A survey catamaran's hull needs a watertight top from its forward pylon to the stern, with access to batteries and motor controller. Datum: midships, centreline, shell's top edge.

- Shell half breadth: 110 at midships, 93 at 680 forward and aft, 58 at 1,270 aft, 43 at 1,500, closing at 1,600.
- The forward deck piece butts at 680 forward, 88 high.
- Pylons are centred 680 forward and aft on level seats 88 high; 4.8 mm screws at ±52 across, ±28 along. The forward pair belongs to the other piece.
- Long cover: 1,144 × 144, central; seal 13 to 20 inside its edge, M5 screws 8 inside, 15 a side at 80 pitch and one in the middle of each end. Packs of 77 × 181 lift out.
- Stern cover: 240 long, 88 narrowing to 68, centred 1,270 aft; seal 10 to 15 inside, M4 screws 6 inside, 4 a side at 72 pitch.
- Two M20 sockets, ±20 across, 790 aft.
- Each pylon passes on 300 N m of roll.
- Sun and brackish water; 12 a year.

Two flat cover seats and two level pylon seats decide the shape. The top is level at 88 mm between 810 forward and 810 aft. From 1,100 aft it falls in a straight line, so the stern cover also lies on a flat face.

The material is 4 mm ASA, drape-formed over a raised tool that fixes the inside, where bulkheads bond. Sides lean 3° for release. Openings and holes are routed afterwards from the inside, since their positions must match the covers more closely than forming can hold.

The long opening is 1,100 × 100 mm. Its edge lies 2 mm inside the seal, and it passes a 77 mm wide pack with 11.5 mm each side. The stern opening is 208 mm long and tapers with its cover, 1 mm inside the seal. Screw holes are 5.5 mm throughout; the socket holes are 20.2 mm.

The model, in FreeCAD:

```python
"""Main deck."""

import math

import FreeCAD as App
import Part
from FreeCAD import Vector

HULL_LENGTH = 3200
HULL_BEAM = 220
HULL_WALL = 4
HULL_DRAFT = math.tan(math.radians(3))
BODY_R, STERN_R, STERN_Y = 13800, 80000, 790  # the seam in plan: an arc from the bow, and a flatter one aft of STERN_Y
BLUNT = 50  # the higher, the shorter the rounding of bow and stern
DECK_HIGH = 88
SHEER = [(-1600, 40, 12), (-1450, 49, 15), (-1200, 64, 18), (-1000, 77, 20), (-810, DECK_HIGH, 22), (810, DECK_HIGH, 22), (1000, 78.5, 19),
         (1100, 74, 17), (1300, 65, 15), (1500, 56, 13), (1700, 47, 13)]  # y, height of the deck, radius of its edge
SEAM_BOND = 0.18
PYLON_Y = 680  # pylons, crossbeams and bulkheads, forward and aft
SOCKET_Y, DECK_SOCKETS = 790, {"trunk": -20, "solar": 20}  # on the deck, behind the aft pylon
SOCKET_M = 20
LONG_HATCH = dict(y=0, length=1144, fore=72, aft=72, count=15, edge=8, rim=22)
STERN_HATCH = dict(y=1270, length=240, fore=44, aft=34, count=4, edge=6, rim=16)
HATCH_R = 12
PYLON_SCREWS = [(x, y) for x in (-52, 52) for y in (-28, 28)]
CLEAR = {3: 3.4, 4: 4.5, 5: 5.5, 6: 6.6, 8: 9, 12: 12.4, 16: 16.2, 20: 20.2}


def fair(rows, s):
    """The other columns at s, on smooth curves that never overshoot the rows."""
    k = min(max(sum(r[0] <= s for r in rows) - 1, 0), len(rows) - 2)
    rate = lambda i: [(v - u) / (rows[i + 1][0] - rows[i][0]) for u, v in zip(rows[i], rows[i + 1])]
    slope = lambda i: [2 * p * q / (p + q) if p * q > 0 else 0 for p, q in zip(rate(max(i - 1, 0)), rate(min(i, len(rows) - 2)))]
    h = rows[k + 1][0] - rows[k][0]
    t = (s - rows[k][0]) / h
    return [(1 - t) ** 2 * ((1 + 2 * t) * a + t * h * p) + t * t * ((3 - 2 * t) * b + (t - 1) * h * q) for a, b, p, q in zip(rows[k], rows[k + 1], slope(k), slope(k + 1))][1:]


def plan_arc(y):
    """Centre and radius of the seam's arc at y."""
    shift = (STERN_R - BODY_R) / BODY_R * (y > STERN_Y)
    return HULL_BEAM / 2 - BODY_R - shift * math.sqrt(BODY_R ** 2 - STERN_Y ** 2), -shift * STERN_Y, STERN_R if shift else BODY_R


def outside(y):
    """Half breadth, deck height and radius of the deck's edge."""
    cx, cy, r = plan_arc(y)
    high, edge = fair(SHEER, y)
    end = math.sqrt(max(1 - (2 * y / HULL_LENGTH) ** BLUNT, 0))
    return [end * v for v in (cx + math.sqrt(r * r - (y - cy) ** 2), high, edge)]


def station(y, inset):
    """The same sizes on a surface that lies inset under the outside."""
    ball = [(outside(y + inset * math.sin(a)), inset * math.cos(a)) for a in map(math.radians, range(-90, 91, 2))]
    half, high = (min(sizes[i] - less for sizes, less in ball) for i in range(2))
    whole, _, edge = outside(y)
    return half, high, max(edge - whole + half, 0.4 * edge * half / whole)


def line(a, b):
    return Part.LineSegment(a, b).toShape()


def deck_edge(a, b, c):
    curve = Part.BezierCurve()
    curve.setPoles([a, b, c])
    curve.setWeight(2, 0.72)
    return curve.toShape()


def hull_section(y, inset, skirt=0):
    """The closed section at y, over the deck from seam to seam. skirt carries it past the seam."""
    half, high, edge = station(y, inset)
    top = half - high * HULL_DRAFT
    right = [Vector(half + skirt * HULL_DRAFT, y, -skirt), Vector(half - (high - edge) * HULL_DRAFT, y, high - edge),
             Vector(top, y, high), Vector(top - edge, y, high)]
    left = [Vector(-p.x, p.y, p.z) for p in right]
    return Part.Wire([
        line(right[0], right[1]),
        deck_edge(right[1], right[2], right[3]),
        line(right[3], left[3]),
        deck_edge(left[3], left[2], left[1]),
        line(left[1], left[0]),
        line(left[0], right[0]),
    ])


def hull_stations(inset=0):
    """Closer together toward bow and stern."""
    return [(HULL_LENGTH / 2 - inset) * math.sin(math.radians(a)) for a in (-89, *range(-88, 89, 2), 89)]


def hull_body(inset=0, skirt=0):
    """The solid above the seam."""
    return Part.makeLoft([hull_section(y, inset, skirt) for y in hull_stations(inset)], True, False, False, 8)


def on_deck(hatch):
    """A place on the deck's outside, tilted with it."""
    y = hatch["y"]
    rise = (fair(SHEER, y + 1)[0] - fair(SHEER, y - 1)[0]) / 2
    return App.Placement(Vector(0, y, fair(SHEER, y)[0]), App.Rotation(Vector(1, 0, 0), math.degrees(math.atan(rise))))


def hatch_half(hatch, y):
    return (hatch["fore"] + hatch["aft"]) / 2 + (hatch["aft"] - hatch["fore"]) * y / hatch["length"]


def hatch_opening(hatch, z, height):
    inset = hatch["rim"]
    end = hatch["length"] / 2 - inset
    fore, aft = hatch_half(hatch, -end) - inset, hatch_half(hatch, end) - inset
    corners = [(fore, -end), (aft, end), (-aft, end), (-fore, -end), (fore, -end)]
    outline = Part.makePolygon([Vector(x, hatch["y"] + y, z) for x, y in corners])
    block = Part.Face(outline).extrude(Vector(0, 0, height))
    return block.makeFillet(HATCH_R, [e for e in block.Edges if e.BoundBox.ZLength > height / 2])


def hatch_holes(hatch):
    end, steps = hatch["length"] / 2, hatch["count"] - 1
    row = [(end - HATCH_R) * (2 * k / steps - 1) for k in range(steps + 1)]
    return [(s * (hatch_half(hatch, y) - hatch["edge"]), y) for s in (1, -1) for y in row] + [(0, s * (end - hatch["edge"])) for s in (-1, 1) if hatch is LONG_HATCH]


def deck_holes():
    """Round holes in the main deck: x, y, diameter."""
    holes = [(x, on_deck(h).multVec(Vector(x, y, -HULL_WALL / 2)).y, CLEAR[5]) for h in (LONG_HATCH, STERN_HATCH) for x, y in hatch_holes(h)]
    return holes + [(x, y, CLEAR[5]) for x, y in PYLON_FIXINGS if y > -PYLON_Y] + [(x, SOCKET_Y, CLEAR[SOCKET_M]) for x in DECK_SOCKETS.values()]


PYLON_FIXINGS = [(x, middle + y) for middle in (-PYLON_Y, PYLON_Y) for x, y in PYLON_SCREWS]


def deck_moulding():
    return hull_body(0, -SEAM_BOND).cut(hull_body(HULL_WALL, 1))


# the deck ends at the forward pylon
bow = Part.makeBox(2 * HULL_BEAM, HULL_LENGTH, 2 * DECK_HIGH, Vector(-HULL_BEAM, -PYLON_Y - HULL_LENGTH, -DECK_HIGH / 2))
deck = deck_moulding().cut(bow)

cut_height = DECK_HIGH / 2
cut_z = DECK_HIGH + 1 - cut_height
openings = [hatch_opening(hatch, cut_z, cut_height) for hatch in (LONG_HATCH, STERN_HATCH)]
openings += [Part.makeCylinder(d / 2, cut_height, Vector(x, y, cut_z)) for x, y, d in deck_holes()]

result = deck.cut(openings)
Part.show(result)
```
